This shaft turns and pushes the bit of a hand drill. Distances run forward from the point where its axis crosses the crank's.

- Frame bearings: 8.00 mm bore up to 20; 10.00 mm bore from 56 to 78. The shaft enters from the front and must not touch the face at 78.
- Thrust pad: its face is at 11, give or take 0.5, and takes 500 N. Oil reaches it.
- Pinion: 10 mm bore, from 23.5 to 55.35, with a 3 mm cross pin at 44.
- Bit: square tang, 9.5 tapering to 5 mm over 32 mm, sometimes 0.4 mm under size.
- Thumbscrew: M6 with a 90° cone, which must land 1 mm in front of the tang's shoulder. Its full thread starts 2.7 mm behind the tip; the tip stops 4.05 mm from the axis.
- Torque: 5.4 N m, both ways.
- Front end no further than 140.

One piece of C45 bar makes tail, journals and socket, so the bit runs true to the bearings. The tail is hardened against the pad, and a 2.4 mm centre hole in its end holds oil. Journals are ground to 7.96 and 9.96 mm, the smaller one behind, so the shaft slides in from the front.

The socket is 22 mm in diameter and runs from 82.5 to 119. That leaves 4.5 mm to the frame, so all feed goes to the tail. A full-size tang's shoulder seats 7 mm inside the mouth, and the M6 hole is 6 mm in. Four threads engage there.

The socket is bored to a cone and its corners broached. The square runs out 42 mm deep into a 6 mm round hole, which takes the chips. This hollows the neck and leaves about 1.5 mm over the corners. At 5.4 N m the shear there is about 36 MPa, and a 1.5 mm fillet eases the step.

The model, in FreeCAD:

```python
"""Spindle."""

from math import radians, sqrt, tan

import FreeCAD as App
import Part
from FreeCAD import Vector

RUN = 0.04  # clearance of a journal, off the shaft
EDGE, SEAT_EDGE = 0.5, 0.3
JOURNAL_D = 10
PIN_D = 3
PIN_ANGLE = 45
POINT = tan(radians(31))
POST_END = 20
TAIL_BORE_END = 7  # flat bottomed
PINION_PIN_Z = 44
SOCKET_D, SOCKET_FROM, SOCKET_TO, NECK_R = 22, 82.5, 119, 1.5
TANG_BIG, TANG_SMALL, TANG_L = 9.5, 5, 32  # the standard square taper tang of a brace bit
TANG_SINK = 7  # the tang's shoulder seats so deep, and the thumbscrew's point closes in front of it
TANG_SLOPE = (TANG_BIG - TANG_SMALL) / TANG_L
SQUARE_DEPTH, CLEAR_D, CLEAR_DEPTH = 42, 6, 47  # the square runs out in a round hole, deep enough for a tang 1 under size
PAD_T = 4
TAIL_D, TAIL_END, TAIL_FROM, CENTRE_D = 8, TAIL_BORE_END + PAD_T, POST_END + 1.5, 2.4  # the centre hole holds oil
SCREW_D = 6
SCREW_Z = 113

ORIGIN, X_AXIS, Z_AXIS = Vector(0, 0, 0), Vector(1, 0, 0), Vector(0, 0, 1)


def polyline(*points):
    """A run of straight edges through (x, z) points."""
    return Part.makePolygon([Vector(x, 0, z) for x, z in points])


def neck(x, z, r):
    """The hollow quarter arc from a shaft of radius x out to the shoulder at z."""
    bulge = r * sqrt(0.5)
    return Part.Arc(
        Vector(x, 0, z - r),
        Vector(x + r - bulge, 0, z - r + bulge),
        Vector(x + r, 0, z),
    ).toShape()


def drilled(d, depth):
    """A blind hole with its drill point, from z = 0 upward."""
    profile = polyline((0, 0), (d / 2, 0), (d / 2, depth), (0, depth + d / 2 * POINT), (0, 0))
    return Part.Face(profile).revolve(ORIGIN, Z_AXIS, 360)


def make_spindle_blank(stock=0):
    """The spindle as turned, with grinding stock on its journals and on the tail's end."""
    tail, journal, end = (TAIL_D - RUN) / 2 + stock, (JOURNAL_D - RUN) / 2 + stock, TAIL_END - stock
    seat_edge = SEAT_EDGE + stock
    profile = Part.Wire([
        polyline(
            (0, TAIL_END + CENTRE_D / 2),
            (CENTRE_D / 2 + stock, end),
            (tail - seat_edge, end),
            (tail, end + seat_edge),
            (tail, TAIL_FROM - EDGE),
        ),
        neck(tail, TAIL_FROM, EDGE),
        polyline(
            (tail + EDGE, TAIL_FROM),
            (journal - seat_edge, TAIL_FROM),
            (journal, TAIL_FROM + seat_edge),
            (journal, SOCKET_FROM - NECK_R),
        ),
        neck(journal, SOCKET_FROM, NECK_R),
        polyline(
            (journal + NECK_R, SOCKET_FROM),
            (SOCKET_D / 2 - EDGE, SOCKET_FROM),
            (SOCKET_D / 2, SOCKET_FROM + EDGE),
            (SOCKET_D / 2, SOCKET_TO - EDGE),
            (SOCKET_D / 2 - EDGE, SOCKET_TO),
            (0, SOCKET_TO),
            (0, TAIL_END + CENTRE_D / 2),
        ),
    ])
    return Part.Face(profile).revolve(ORIGIN, Z_AXIS, 360)


def socket_side(depth):
    """The side of the square taper, so far behind the socket's mouth."""
    return TANG_BIG - TANG_SLOPE * (depth - TANG_SINK)


def socket_square(depth):
    """The square taper's section, so far behind the socket's mouth."""
    half, z = socket_side(depth) / 2, SOCKET_TO - depth
    flat = half - EDGE
    middle = flat + EDGE * sqrt(0.5)
    side = Part.LineSegment(Vector(half, -flat, z), Vector(half, flat, z)).toShape()
    corner = Part.Arc(Vector(half, flat, z), Vector(middle, middle, z), Vector(flat, half, z)).toShape()
    return Part.Wire([
        edge.rotated(ORIGIN, Z_AXIS, angle)
        for angle in (0, 90, 180, 270)
        for edge in (side, corner)
    ])


square_taper = Part.makeLoft([socket_square(0), socket_square(SQUARE_DEPTH)], True)
clearance = drilled(CLEAR_D, CLEAR_DEPTH).rotated(ORIGIN, X_AXIS, 180).translated(Vector(0, 0, SOCKET_TO))
screw_hole = Part.makeCylinder(SCREW_D / 2, SOCKET_D, Vector(0, 0, SCREW_Z), X_AXIS)
pin_hole = Part.makeCylinder(
    PIN_D / 2, JOURNAL_D, Vector(-JOURNAL_D / 2, 0, PINION_PIN_Z), X_AXIS
).rotated(ORIGIN, Z_AXIS, PIN_ANGLE)

result = make_spindle_blank().cut(square_taper).cut(clearance).cut(screw_hole).cut(pin_hole)
Part.show(result)
```
